- Upright of a light frame that carries cameras and radios above a mower.
- Datum: the upper of two 5.5 mm holes in the foot plate. The other is 18 mm below it.
- The foot plate stands upright on the outboard side. The frame's side rail runs along the inboard side, its centre 194 mm above the datum. Plate and rail faces are 20 mm apart, and the post fills that gap.
- The rail is slotted profile with a 6 mm slot and takes M5 slot nuts.
- A shelf lies 204 mm above the datum. Below, the body cover leaves room to 30 mm under it.
- Load: 25 N down, and up to 42 N sideways at the rail on a rough 35° slope.
- The customer will move and add equipment.
- Rain, vibration.
- 800 a year.

The gap of 20 mm and the wish to add equipment later both point to standard 20 × 20 slotted profile, in 6063. It needs no tool and only a saw cut and one drilled hole.

The post is 232 mm long. It ends level with the shelf's underside and runs 10 mm past the lower screw.

At the foot, two M5 screws go through the plate into nuts in the post's outer slot. The post isn't drilled there, where it bends most, and two screws 18 mm apart keep it from turning.

At the top a 5.5 mm cross hole, 10 mm from the end, lets one screw pass right through into the side rail's slot. The rail can then be shifted along before it is tightened.

Sideways, 42 N × 194 mm gives 8.1 N·m at the upper foot screw. The profile's section modulus is about 730 mm³, so the stress is 11 MPa.

CAD program (FreeCAD, mm):

```python
"""Post, upright along z. Heights count from the ground: the datum, the foot plate's upper hole, lies at z = 336."""

import FreeCAD as App
import Part
from FreeCAD import Vector

CLEAR = {3: 3.4, 4: 4.5, 5: 5.5, 6: 6.6, 8: 9, 10: 11, 12: 13.5}
BAR, SLOT, LIP, SLOT_W, SLOT_DEEP = 20, 6.2, 1.8, 11, 6.1
POST_LOW, SHELF_Z = 308, 540

BAR_CORE = 4.2
_slot = [(BAR / 2, SLOT / 2), (BAR / 2 - LIP, SLOT / 2), (BAR / 2 - LIP, SLOT_W / 2), (6.6, SLOT_W / 2), (BAR / 2 - SLOT_DEEP, 2.8)]
_quarter = [(BAR / 2 - 1, -BAR / 2), (BAR / 2, 1 - BAR / 2), *[(a, -b) for a, b in _slot], *_slot[::-1]]
BAR_OUTLINE = [(a * c - b * s, a * s + b * c) for c, s in ((1, 0), (0, 1), (-1, 0), (0, -1)) for a, b in _quarter]
RAIL_Z = SHELF_Z - BAR / 2

start, end, holes = POST_LOW, SHELF_Z, [RAIL_Z]  # start, end, cross holes

points = [Vector(x, y, start) for x, y in BAR_OUTLINE]
profile = Part.Face(Part.makePolygon(points + points[:1]))
part = profile.extrude(Vector(0, 0, end - start))
part = part.cut(Part.makeCylinder(BAR_CORE / 2, end - start, Vector(0, 0, start)))
for z in holes:
    part = part.cut(Part.makeCylinder(CLEAR[5] / 2, 2 * BAR, Vector(0, -BAR, z), Vector(0, 1, 0)))

result = part
Part.show(result)
```
